- Holds a toy quadcopter's cell; slides out through the tail by hand, without tools. 200,000 a year.
- Millimetres: x from centre, y rearward, z from ground.
- Cell: pouch 20 x 40 x 8, front at y -8.5. Allow for swelling; nothing may press on it.
- Body: runners' tops at z 23.6, side guides at x ±11.55 by the ceiling at z 34.7, leaning in to ±11.43 by the runners. Tail opening 23.4 wide, up to z 36.6; the case closes it flush.
- Catch on the body's floor: 8.4 wide, top at z 19.2, forward face at y 22.5. The floor behind y 26.85 is open, 15.3 wide, at z 17.2.
- Protection board: 20.4 x 11.2 x 0.8, its front 5.1 a tongue only 12.8 wide; top at z 33.55, centred near y -15. Two spring contacts in the body press on it from above at x ±2.6, y -14.9.
- Charge board: 20 x 5.8 x 0.8, on the case's floor at y -17.5. Its USB Micro-B socket faces forward at x 4.7, its lamp at x -7.5.
- A flat lid covers the top, except for a notch for the contacts, at least 9.8 wide, from the nose to y -12.3.

The case is tray, tail panel and latch in one ABS moulding, so there is no spring or pin to fit. The tray is 22.5 mm wide at its floor, with 0.95 mm walls, and leaves about 0.2 mm to each side guide. Its nose is tapered to find its way in. The pocket is 20.6 mm wide and 8.9 mm high, so the pouch has 0.9 mm to swell. A closed floor keeps it from the latch. Pillars carry the protection board, and the rear ones keep the cell away from both boards.

The latch is a tongue 8.4 mm wide between two slits, rooted near the tail. Its barb hangs 0.85 mm below the top of the catch. Pressing the tongue upward frees it; three ribs, the last 0.9 mm high, give the thumb a ledge to pull on.

The USB and lamp openings are in the nose, so charging is possible only with the pack out. Two side slides form the gap between latch and floor, and a third forms those openings.

The model, in CadQuery:

```python
"""Battery case."""

import math
import cadquery as cq

WALL = 1.0
THIN_WALL = 0.95
DRAFT, LOW_DRAFT = 1.0, 0.6
PLAY = 0.1
SEAM_Z = 24.0
BELLY_Z = 17.2
HULL = [(0, -45, 70), (15.4, -43.4, 4.5), (15.4, 28.6, 9), (10.8, 37, 6), (0, 38.2, 45)]
TAIL_LEAN = 1.0
BOWL = [(11, 9.6), (22.6, 17, 4), (20.6, 29.5, 14), (15, 36.4, 8), (0, 39, 45)]
BOWL_CENTRE, BOWL_ROOF, BOWL_FLOOR = (0, 17.5), [(8, 32.5), (30, 24.8)], [(13.5, BELLY_Z), (30, 20.6)]  # radius, z
BOWL_EDGE, BOWL_COVE = 0.7, 1.5
BELLY_EDGE = 1.7
CELL_W = 20.0
CELL_L = 40.0
CELL_FRONT = -8.5
CELL_PLAY = 0.3
PACK_FRONT = -22.0
PACK_Z = 23.7
PACK_TOP = 34.5
PACK_TAIL = 33.0
PACK_W, PACK_RIM = CELL_W / 2 + CELL_PLAY + THIN_WALL, PACK_TOP - THIN_WALL
USB_H = 2.5
USB_PLUG = (6.9, 1.85, 3.5)
USB_X, CHARGE_LAMP_X, CHARGE_LAMP_D = 4.7, -7.5, 1.2
BAY = [(11.55, 15), (11.7, SEAM_Z), (11.55, 36.6, 3)]  # x, z
LATCH_PLATE_W, LATCH_W, LATCH_FRONT, LATCH_ROOT, LATCH_SLIT = 7.5, 4.2, 27.0, 34.5, 0.7
LATCH_RIBS = [(27.8, 0.45), (29.0, 0.45), (30.2, 0.9)]  # y, height; the last is the thumb's ledge
CATCH_Y, CATCH_TOP, BARB = 22.5, 19.2, 0.95
BOARD_T = 0.8
BOARD_CORNER = 1.0
GUARD_Y, GUARD_W, GUARD_ENDS, GUARD_TONGUE = -15.1, 20.4, (-5.85, 5.3), (6.4, -0.75)  # the tongue carries the contact strips: its half width and root
CHARGE_AT = (0, -17.5, PACK_Z + THIN_WALL)
CHARGE_L = 5.8


def tan(degrees):
    return math.tan(math.radians(degrees))


def whole(half):
    """A symmetric outline from its +x half."""
    return [*half, *((-c[0], *c[1:]) for c in reversed(half) if c[0])]


def pair(solid):
    return solid.mirror("YZ", union=True)


def outline(corners, z=0.0, inset=0.0):
    """A closed wire through corners (x, y, radius), moved inward by inset."""
    points = [cq.Vector(c[0], c[1], z) for c in corners]
    sense = math.copysign(1, sum(a.cross(b).z for a, b in zip(points, points[1:] + points[:1])))
    runs = []
    for k, corner in enumerate(corners):
        before = (points[k] - points[k - 1]).normalized()
        after = (points[(k + 1) % len(points)] - points[k]).normalized()
        turn = math.atan2(before.cross(after).z, before.dot(after))
        at = points[k] + cq.Vector(0, 0, sense).cross(before + after).normalized() * (inset / math.cos(turn / 2))
        if len(corner) < 3:
            runs.append([at])
            continue
        radius = max(corner[2] - inset * math.copysign(1, turn * sense), 0.2)
        reach = radius * math.tan(abs(turn) / 2)
        middle = at + (after - before).normalized() * (radius / math.cos(turn / 2) - radius)
        runs.append([at - before * reach, middle, at + after * reach])
    edges = []
    for run, following in zip(runs, runs[1:] + runs[:1]):
        if len(run) > 1:
            edges.append(cq.Edge.makeThreePointArc(*run))
        edges.append(cq.Edge.makeLine(run[-1], following[0]))
    return cq.Wire.assembleEdges(edges)


def ruled(*wires):
    return cq.Workplane(obj=cq.Solid.makeLoft(list(wires), True))


def prism(corners, z0, z1, draft=0.0, inset=0.0):
    """An outline drawn from z0 to z1, narrowing on the way by its draft."""
    return ruled(outline(corners, z0, inset), outline(corners, z1, inset + abs(z1 - z0) * tan(draft)))


def along_x(corners, x0, x1, draft=0.0, inset=0.0):
    return prism(corners, x0, x1, draft, inset).rotate((0, 0, 0), (1, 1, 1), 120)


def along_y(corners, y0, y1, draft=0.0, inset=0.0):
    return prism(corners, -y0, -y1, draft, inset).rotate((0, 0, 0), (1, 0, 0), 90)


def box(x0, x1, y0, y1, radius=None):
    return [(x, y, radius) if radius else (x, y) for x, y in ((x0, y0), (x1, y0), (x1, y1), (x0, y1))]


def spun(profile, about=(0, 0)):
    """A solid of revolution about an upright axis, from (radius, z)."""
    return cq.Workplane("XZ", origin=(*about, 0)).polyline(profile).close().revolve(360, (0, 0, 0), (0, 1, 0))


def hull():
    foot, top = SEAM_Z - 4, 48
    rings = []
    for z in (foot, top):
        lean = TAIL_LEAN * (z - SEAM_Z) / (top - SEAM_Z)
        rings.append(outline(whole([(x, y - (y > 0) * lean, r) for x, y, r in HULL]), z, (z - SEAM_Z) * tan(DRAFT)))
    return ruled(*rings)


def is_bowl_rim(edge):
    return edge.geomType() not in ("LINE", "CIRCLE") and edge.positionAt(0.5).y > BOWL[0][1] + 1


def upper_bowl():
    """The rear lobes and the tail's bulge, above the seam."""
    return (
        prism(whole(BOWL), SEAM_Z - 2, 34, DRAFT, -2 * tan(DRAFT))
        .intersect(spun([(0, 10), (0, BOWL_ROOF[0][1]), *BOWL_ROOF, (30, 10)], BOWL_CENTRE))
        .edges().filter(is_bowl_rim).fillet(BOWL_EDGE)
    )


def fuselage():
    """The hull, blended into the roof of the rear lobes."""

    def is_crease(edge):
        at = edge.positionAt(0.5)
        return 11 < at.x < HULL[2][0] and 14 < at.y < 34 and 28 < at.z < 31

    return hull().union(upper_bowl()).edges().filter(is_crease).fillet(BOWL_COVE)


def bowl_floor(lift=0.0):
    """All that lies above the belly's floor, which rises under the rear lobes."""
    return spun([(0, BELLY_Z + lift), *((r, z + lift) for r, z in BOWL_FLOOR), (30, 40), (0, 40)], BOWL_CENTRE)


def lower_bowl():
    return (
        prism(whole(BOWL), SEAM_Z, 15, DRAFT)
        .intersect(bowl_floor())
        .edges().filter(is_bowl_rim).fillet(BELLY_EDGE)
    )


def pack_plan(inset, rear):
    """The tray, whose nose is tapered so that it finds its way between the guides."""
    x, y = PACK_W - inset, PACK_FRONT + inset
    return whole([(x - 0.6, y), (x, y + 1.5), (x, rear)])


def pack_pocket(wall=THIN_WALL):
    return prism(pack_plan(wall, CELL_FRONT + CELL_L + CELL_PLAY + THIN_WALL - wall), PACK_Z + wall, 38, -LOW_DRAFT)


def tail_pocket():
    """The hollow behind the cell's end wall. Its flared mouth chamfers the tail panel's top edge."""
    top, inset, x = BAY[-1][1] - PLAY, THIN_WALL + 0.75, PACK_W - THIN_WALL + PLAY
    rings = [outline(whole(HULL), z, inset + more) for z, more in ((15, (top - 15) * tan(LOW_DRAFT)), (top - 0.5, 0), (top + PLAY, -0.6))]
    behind = along_x([(PACK_TAIL - 0.02, 15), (PACK_TAIL - 0.02, PACK_Z), (PACK_TAIL - 0.17, 38), (45, 38), (45, 15)], -x, x)
    return (
        ruled(*rings)
        .intersect(behind)
        .intersect(prism(box(-x, x, 30, 45), 38, 15, LOW_DRAFT))
        .intersect(bowl_floor(WALL))
    )


def latch_gap():
    """The room between the latch and the tray's closed floor, drawn from the middle toward +x."""
    top, riser, plate = CATCH_TOP + PLAY + WALL, LATCH_FRONT + 1.2, BELLY_Z + WALL
    side = [(CATCH_Y - 2.5, top), (riser, top, 0.5), (riser, plate), (riser + 2, plate + 0.08), (PACK_TAIL, plate + 0.6), (PACK_TAIL, PACK_Z - PLAY), (CATCH_Y - 2.5, PACK_Z - PLAY)]
    return along_x(side, 0, 24, -LOW_DRAFT)


def guard_plan():
    (half, root), (front, rear) = GUARD_TONGUE, GUARD_ENDS
    return whole([(half, front, BOARD_CORNER), (half, root, BOARD_CORNER), (GUARD_W / 2, root, BOARD_CORNER), (GUARD_W / 2, rear, BOARD_CORNER)])


def charge_openings(y0=PACK_FRONT - 1):
    """For a USB Micro-B plug, and for the light of the charge lamp."""
    x, z, half = USB_PLUG[0] / 2 + 2 * PLAY, CHARGE_AT[2] + BOARD_T + USB_H / 2, USB_PLUG[1] / 2 + PLAY
    y1 = PACK_FRONT + WALL
    plug = along_y(box(USB_X - x, USB_X + x, z - half, z + half, 0.4), y0, y1)
    lamp = cq.Workplane("XZ", origin=(CHARGE_LAMP_X, y0, z - 0.5)).circle(CHARGE_LAMP_D / 2).extrude(y0 - y1)
    return plug.union(lamp)


def make_tail():
    tail_plan = box(-BAY[1][0] + 0.15, BAY[1][0] - 0.15, PACK_TAIL, 45)
    level_sides = along_x([(LATCH_FRONT, BELLY_Z), (LATCH_FRONT + 3.3, BELLY_Z), (LATCH_ROOT + 0.5, BELLY_Z + 0.9), (LATCH_ROOT + 0.5, 22), (LATCH_FRONT, 22)], -10, 10)
    latch_plate = prism(box(-LATCH_PLATE_W, LATCH_PLATE_W, LATCH_FRONT, LATCH_ROOT + 0.5, 1.05), 15, 21).intersect(bowl_floor().union(level_sides))
    return (
        fuselage().intersect(prism(tail_plan, SEAM_Z, 40, DRAFT))
        .union(lower_bowl().intersect(prism(tail_plan, SEAM_Z, 15, DRAFT)))
        .intersect(along_y(whole(BAY), 20, 45, inset=0.1))
        .cut(along_x([(PACK_TAIL - 1, PACK_RIM), (PACK_TAIL + 0.2, PACK_RIM), (PACK_TAIL + 3.2, 38), (PACK_TAIL - 1, 38)], -15, 15))  # lead-in at the corners
        .union(latch_plate)
        .cut(prism(box(-LATCH_PLATE_W - 1, LATCH_PLATE_W + 1, LATCH_FRONT - 1, LATCH_FRONT + 2), BELLY_Z + WALL, 22))
    )


def make_tray():
    cell = CELL_FRONT - CELL_PLAY
    tray = (
        prism(pack_plan(0, PACK_TAIL + PLAY), PACK_Z, PACK_RIM, -LOW_DRAFT)
        .cut(along_x([(PACK_FRONT - 1, PACK_Z + 0.9), (PACK_FRONT - 1, PACK_Z - 0.1), (PACK_FRONT + 1, PACK_Z - 0.1)], -15, 15))
        .union(prism(box(-PACK_W + 2, PACK_W - 2, CATCH_Y - 2.5, PACK_TAIL), PACK_Z - PLAY, PACK_Z))
        .cut(pack_pocket())
    )
    # Five pillars carry the protection board. The charge board lies between the front three, and the rear two keep the cell from both
    front, rear = (CHARGE_AT[1] + way * (CHARGE_L / 2 + 1.5 * PLAY) for way in (-1, 1))
    tray = tray.union(prism(box(-2.5, -0.5, PACK_FRONT + 0.6, front), PACK_RIM - BOARD_T, PACK_Z + 0.7, -LOW_DRAFT))
    for x, y0, y1 in ((GUARD_W / 2 - 1, rear, rear + WALL), (GUARD_W / 2 - 1.4, GUARD_Y + GUARD_ENDS[1] - 0.8, cell - PLAY)):
        tray = tray.union(pair(prism(box(x, PACK_W - 0.6, y0, y1), PACK_RIM, PACK_Z + 0.7, -LOW_DRAFT)))
    return (
        tray
        .cut(prism(guard_plan(), PACK_RIM - BOARD_T, PACK_RIM, inset=-PLAY).translate((0, GUARD_Y, 0)))
        .cut(charge_openings())
    )


def make_battery_case():
    hook = CATCH_TOP + PLAY
    # Latch: a tongue between two slits, with finger ribs and a barb
    latch = along_x([(LATCH_FRONT, BELLY_Z + 0.5), (LATCH_FRONT + 1.2, BELLY_Z + 0.5), (LATCH_FRONT + 1.2, hook + WALL), (CATCH_Y - 2, hook + WALL), (CATCH_Y - 2, hook + 0.2), (CATCH_Y - 0.6, hook - BARB),
                     (CATCH_Y - PLAY, hook - BARB), (CATCH_Y - PLAY, hook), (LATCH_FRONT, hook)], -LATCH_W, LATCH_W)
    part = (
        make_tail()
        .union(make_tray())
        .union(latch)
        .cut(tail_pocket())
        .cut(pair(latch_gap()))
        .cut(pair(prism(box(LATCH_W, LATCH_W + LATCH_SLIT, LATCH_FRONT - 1, LATCH_ROOT), 15, 21)))
    )
    for y, height in LATCH_RIBS:
        part = part.union(along_x([(y - 0.35, BELLY_Z + 0.3), (y - 0.3, BELLY_Z - height), (y + 0.2, BELLY_Z - height), (y + 0.1 + height, BELLY_Z + 0.3)], 0.2 - LATCH_W, LATCH_W - 0.2))
    return part


result = make_battery_case()
```
